The jaws of a robot welding gun rock on a pivot pin held by two legs below the transformer. Design the leg; one shape should serve both sides.

All positions are from the pivot's centre, x toward the electrodes, y up.
- Pivot: a flanged bush, 28 mm outside, 15 mm of it in the leg.
- Upper joint, y = 325: the frame plate outside, 15.88 mm thick, is held by M10 × 35 screws at x = −39, −13 and 13, threaded into the leg. 10 mm dowels, held by the leg, at x = −62 and 36.
- A fixed 20 mm cross pin at (−62, 205), gripped by both legs.
- A water hose clip on an M6 thread at (−10, −34).
- The transformer's underside is at y = 365.
- A copper block on the moving jaw swings to within x = 14 at y = 121. Keep 10 mm clear.
- Load at the pivot: 0.9 kN per leg, any direction.
- Spatter, water. 800 a year.

Sideways load is the hard case: 0.9 kN × 325 mm = 293 N m bends the plate flat-wise at its upper joint. Across the five holes there, 79 mm of net width at 19.05 mm thickness gives about 61 MPa, against some 275 MPa yield for 6061-T6. The same thickness gives the M10 screws 19 mm of thread, nearly two diameters, which aluminium needs.

The profile is laser cut; bores, dowel holes and threads follow on the mill. Every hole goes right through, so the same plate fits left or right and the bush can enter from either face. The pivot's bore is chamfered 1 mm × 45° at both ends: with a lead-in on one face only, the bush would start on a sharp edge on one of the two legs.

The front edge is cut back between the upper joint and the pivot. It runs at about x = −1 where the copper block comes nearest, a gap of 15 mm. The cross pin's hole is reamed to 19.97 mm, so that the leg grips it. The top edge stops at y = 352, 13 mm under the transformer.

The part in CadQuery (millimetres):

```python
"""Gun leg, lying flat with z through its thickness. x and y run as in the brief, but the pivot's centre is at PIVOT, not at the origin."""

import cadquery as cq

LEAD_IN = 1

LEG_SPOTS = [(-24, -405), (2, -405), (28, -405)]
LEG_PINS = [(-47, -405), (51, -405)]
PIVOT = (15, -730)
PIVOT_D = 28

# a third number rounds that corner
T = 19.05
CORNERS = ((-62, -378, 4), (-70, -645, 60), (-58, -750, 30), (18, -786, 40), (92, -778, 20), (104, -698, 12), (40, -698, 30), (10, -655, 40),
           (18, -555, 30), (66, -533, 10), (66, -378, 4))
EQUALISER_PIN_SPOT = (-62, 205)  # from the pivot
LEG_CLIP = (5, -764)

leg = cq.Workplane("XY").polyline([(u, v) for u, v, r in CORNERS]).close().extrude(T)
for u, v, r in CORNERS:
    leg = leg.edges(cq.selectors.NearestToPointSelector((u, v, T / 2))).fillet(r)

# a lead-in at both ends, for the bush of either leg
leg = (
    leg.faces(">Z").workplane(origin=(0, 0, T))
    .pushPoints([PIVOT]).hole(PIVOT_D)
    .edges("%CIRCLE").filter(lambda e: abs(e.radius() - PIVOT_D / 2) < 0.01)
    .chamfer(LEAD_IN)
)

result = (
    leg.faces(">Z").workplane(origin=(0, 0, T))
    # Threads
    .pushPoints([LEG_CLIP]).hole(6)
    .pushPoints(LEG_SPOTS).hole(10)
    # H7 holes for dowels and pins
    .pushPoints(LEG_PINS).hole(10)
    .pushPoints([(PIVOT[0] + EQUALISER_PIN_SPOT[0], PIVOT[1] + EQUALISER_PIN_SPOT[1])]).hole(19.97)
)
```
